Inside a robot's wrist, this part carries the last axis's drive from a belt pulley to a bevel wheel, through the hollow shaft of another joint. Along its axis from the wrist's centre, the bevel wheel (8 mm bore, 2 mm keyway) and a 0.5 mm shim lie between 15 and 25 mm and must be held against thrust, which pushes the wheel away from the centre; retaining compound in its bore keeps it from creeping back. Two ball bearings, 8 × 19 × 6, sit at 26.5 to 32.5 and 63 to 69 mm; an 8 mm spacer follows, then the pulley, whose M3 set screw bears at 89 mm. A cover leaves room up to 93 mm. All but the wheel and its shim are put on from the pulley's end. The part carries 0.3 N m at up to 2,600 rpm, with about 50 N of belt pull at 82 mm. We build 1,500 robots a year, with one in each.

Bearings and gear fix the diameter at 8 mm, and it is ample. The belt pulls 16 mm outside the outer bearing's middle: 50 N × 16 mm gives 0.8 N m, or 16 MPa in bending. Twist adds 3 MPa. Plain C45 steel does, without hardening.

The shaft is turned, 77 mm long, from 15 to 92 mm. Its only step is an 11 mm collar between 25 and 26.5 mm. The wheel's shim bears on one side of it and the inner bearing on the other, so the collar takes the gear's thrust and sets both positions. Beyond it the shaft stays at 8 mm, so that bearings, spacer and pulley slide on from the far end.

Both bearing seats are turned in one chucking and ground last, which keeps them in line. A keyway, 8 × 2 and 1.2 deep, drives the wheel. A flat 0.5 mm deep over the last 7 mm gives the set screw its seat, and its burr can't jam the pulley.

The model, in build123d:

```python
"""Cross shaft."""

from build123d import *

def ahead(x, y=0, z=0):
    """A plane that faces +X; its own x and y are the shaft's Y and Z."""
    return Plane((x, y, z), (0, 1, 0), (1, 0, 0))


def above(z, x=0, y=0):
    return Plane((x, y, z), (1, 0, 0), (0, 0, 1))


LEAD_IN = 0.5
CROSS_D, CROSS_COLLAR, CROSS_TOP, CROSS_KEY = 8, (11, 25, 26.5), 15, (2, 8)  # from the wrist centre
CROSS_END = 92
CROSS_KEY_AT, CROSS_KEY_DEPTH, CROSS_FLAT = (CROSS_TOP + CROSS_COLLAR[1]) / 2, 1.2, (0.5, 7)

collar, top, foot = CROSS_COLLAR
with BuildPart() as shaft:
    with BuildSketch(above(CROSS_TOP)):
        Circle(CROSS_D / 2)
    extrude(amount=CROSS_END - CROSS_TOP)
    chamfer(shaft.edges().filter_by(GeomType.CIRCLE), LEAD_IN)
    with BuildSketch(above(top)):
        Circle(collar / 2)
    extrude(amount=foot - top)
    with BuildSketch(ahead(CROSS_D / 2 - CROSS_KEY_DEPTH, 0, CROSS_KEY_AT)):  # DIN 6885 keyway for the bevel wheel
        SlotOverall(CROSS_KEY[1], CROSS_KEY[0], rotation=90)
    extrude(amount=2, mode=Mode.SUBTRACT)
    with BuildSketch(ahead(CROSS_D / 2 - CROSS_FLAT[0], 0, CROSS_END)):  # flat for the pulley's set screw
        Rectangle(CROSS_D, 2 * CROSS_FLAT[1])
    extrude(amount=2, mode=Mode.SUBTRACT)

result = shaft.part
```
